The drone's dome has two air intakes in its flat front face, mirror images either side of the centre line. Each needs a cover that keeps leaves and fingers out and lets air in. A finer screen follows further inside, and rain that enters can drain.

Measured from the centre line and up from the dome's foot, the right-hand opening has corners at (38, 35), (54.5, 35), (51, 57), (44.5, 79.5), (33, 91), (20.5, 91) and (26, 63) mm, rounded 3 mm. A raised ridge starts about 4 mm inboard of the opening. The dome is painted plastic, with no bosses here.

Together the two intakes pass 4 litres a second. Sun, rain and spray. 240 a year, preferably one part for both sides.

One flat part can serve both sides if it has no front or back: turned over, it becomes its own mirror image. That rules out a formed rim and points to laser-cut sheet, 0.91 mm 5052-H32, anodised.

The outline follows the opening 3 mm outside it, with 6 mm corners. That leaves a band to glue to the dome's face and stays clear of the ridge.

The holes are 3.5 mm, too small for a finger. They stand 5 mm apart in staggered rows 4.4 mm apart, which leaves 1.5 mm of metal between neighbours. About 40 holes open some 390 mm² in each grille, so 4 l/s passes the pair at about 5 m/s. The pattern stops short of the edge, which keeps a solid border for the glue.

The part in CadQuery (millimetres):

```python
"""Grille."""

import cadquery as cq

THIN_T = 0.91
GRILLE_OUTLINE = [(36, 32), (58, 32), (54, 58), (47, 81), (34, 94), (17, 94), (23, 62)]


def grille_plate(inset=0.0):
    outline = cq.Workplane("XY").polyline(GRILLE_OUTLINE).close()
    if inset:
        outline = outline.offset2D(-inset)
    return outline.extrude(THIN_T).edges("|Z").fillet(6 - inset)


field = grille_plate(4.5).val()
spots = [(x + 2.5 * (row % 2), 36 + 4.4 * row) for row in range(14) for x in range(20, 56, 5)]

result = (
    grille_plate()
    .faces(">Z")
    .workplane(origin=(0, 0, THIN_T))
    .pushPoints([(x, y) for x, y in spots if field.isInside(cq.Vector(x, y, THIN_T / 2))])
    .hole(3.5)
)
```
